- Ends the travel of a small servo's output, 80° either side of neutral.
- Fixed in the output wheel: 2.25 mm thick, with a 1.45 mm through hole at radius 4.2 mm. It hangs below the wheel.
- A fixed bearing ring stands 1.95 mm above the output wheel.
- Below, a fixed deck lies 3.1 mm under the wheel. Two lugs rise from it to 1.1 mm under the wheel.
- The lugs' stop faces lie 0.37 mm past the output axis, on the side away from the pin's neutral place.
- Force at the lug: 69 N with the motor stalled, more in a hard hit.
- 20,000 a year, one per servo. It must never work loose under vibration.

At 80° the pin's axis is 4.2 x cos 80° = 0.73 mm short of the output axis. The lug's face is 0.37 mm past it, so the striking head needs a radius of 1.1 mm: 2.2 mm across.

The head is 2.4 mm long. It overlaps the lugs by 1.3 mm and clears the deck by 0.7 mm. A shank of 1.5 mm presses into the 1.45 mm hole, and its 2.1 mm length ends below the wheel's top face. A rolled knurl helps it hold against vibration.

The 69 N acts about 1.65 mm below the wheel. That bends the shank at 69 x 1.65 / 0.33 = about 340 MPa, so soft steel would leave little for a hard hit. I use 23MnB4, hardened and tempered. A short headed pin suits cold heading, which wastes almost no metal. The free end of the head is rounded by 0.2 mm.

CAD program (build123d, mm):

```python
"""Stop pin. Its knurled shank points to -z"""

from build123d import *

STOP_D, STOP_L, STOP_HEAD_D, STOP_HEAD_H, STOP_EDGE = 1.5, 2.1, 2.2, 2.4, 0.2
ON_FLOOR = (Align.CENTER, Align.CENTER, Align.MIN)
HANGING = (Align.CENTER, Align.CENTER, Align.MAX)

with BuildPart() as pin:
    Cylinder(STOP_HEAD_D / 2, STOP_HEAD_H, align=ON_FLOOR)
    Cylinder(STOP_D / 2, STOP_L, align=HANGING)
    chamfer(pin.faces().sort_by(Axis.Z)[0].edges(), STOP_EDGE / 2)
    fillet(pin.faces().sort_by(Axis.Z)[-1].edges(), STOP_EDGE)

result = pin.part
```
